This pin anchors the telescope cylinder to the top of the boom.

Measured from the boom's centre plane, two lugs stand with inner faces at 31 mm and outer faces at 41 mm on each side, bored 20 mm. Between them sits the cylinder's mounting block, 61 mm wide, bored 20.05 mm. The lugs are welded on, so the width over them may come out up to 2 mm more than the nominal 82. The boom's top face lies 20 mm below the pin's axis.

The cylinder has a 50 mm bore and 18 MPa of oil: 35.3 kN along the boom. It rocks slightly as the boom bends. Fitters must be able to take the pin out on site, and it gets wet. One per machine, 60 a year.

Shear is mild: 35.3 kN over two sections of 313 mm² is 56 MPa. Bending decides. Half the force acts at the middle of each lug, 20.75 mm from the middle of the half-block's bearing: 17.65 kN × 20.75 mm = 366 N·m, or 470 MPa in a 20 mm pin. S355 would yield, so the pin is 42CrMo4, quenched and tempered to yield at 750 MPa, 1.6 times the stress. It is turned, with the shank induction-hardened and ground against wear, then zinc-plated and straight away baked at 200 °C for 8 hours, because hydrogen from the plating bath can crack the hard skin.

The shank is 19.95 mm, which leaves 0.05 mm of play in the lugs. A 30 mm head, 5 mm thick, stops one end and clears the boom's top by 5 mm.

A circlip in a 19 mm groove holds the other end, outside the loaded length. The groove starts 84.5 mm from the head: 82 mm of fork, a 2 mm shim ring and 0.5 mm of float. If the lugs come out wide, the ring is left out.

CAD program (FreeCAD, mm):

```python
"""Lug pin."""

import FreeCAD as App
import Part
from FreeCAD import Vector

PLATE = 10
TELE_LUG_Y = 31
CIRCLIPS = {20: (19, 1.2, 1.3), 25: (23.9, 1.2, 1.3), 30: (28.6, 1.5, 1.6), 40: (37.5, 1.75, 1.85)}  # DIN 471: groove, ring, groove width
SHIM_RINGS = {20: (28, 2, 1), 25: (35, 2, 1), 30: (42, 2, 1), 40: (50, 1, 6)}  # DIN 988: outside, thickness, and how many lie behind a circlip; they are chosen to suit the fork as welded
PIN_PLAY = 0.05
PIN_HEAD = 5
PIN_FLOAT = 0.5
PINS = {  # diameter, grip
    "Lug pin": (20, 2 * (TELE_LUG_Y + PLATE))}


def turned(*profile):
    """A round piece about z from the corners (radius, z) of its half section."""
    points = [Vector(r, 0, z) for r, z in profile]
    face = Part.Face(Part.makePolygon(points + points[:1]))
    return face.revolve(Vector(0, 0, 0), Vector(0, 0, 1), 360)


def to_groove(d, grip):
    """A pin is longer than its fork by the shim rings, so that the groove lies free however thick the fork comes out."""
    _, t, count = SHIM_RINGS[d]
    return grip + count * t + PIN_FLOAT


def pivot_pin(d, grip):
    """Drawn from under its head; the groove takes a DIN 471 circlip."""
    groove, _, width = CIRCLIPS[d]
    r, near = (d - PIN_PLAY) / 2, -to_groove(d, grip)
    end = near - width - 3.5
    return turned((0, end), (r - 1, end), (r, end + 1), (r, near - width), (groove / 2, near - width), (groove / 2, near), (r, near), (r, 0), (d / 2 + 5, 0), (d / 2 + 5, PIN_HEAD - 1), (d / 2 + 4, PIN_HEAD), (0, PIN_HEAD))


result = pivot_pin(*PINS["Lug pin"])
Part.show(result)
```
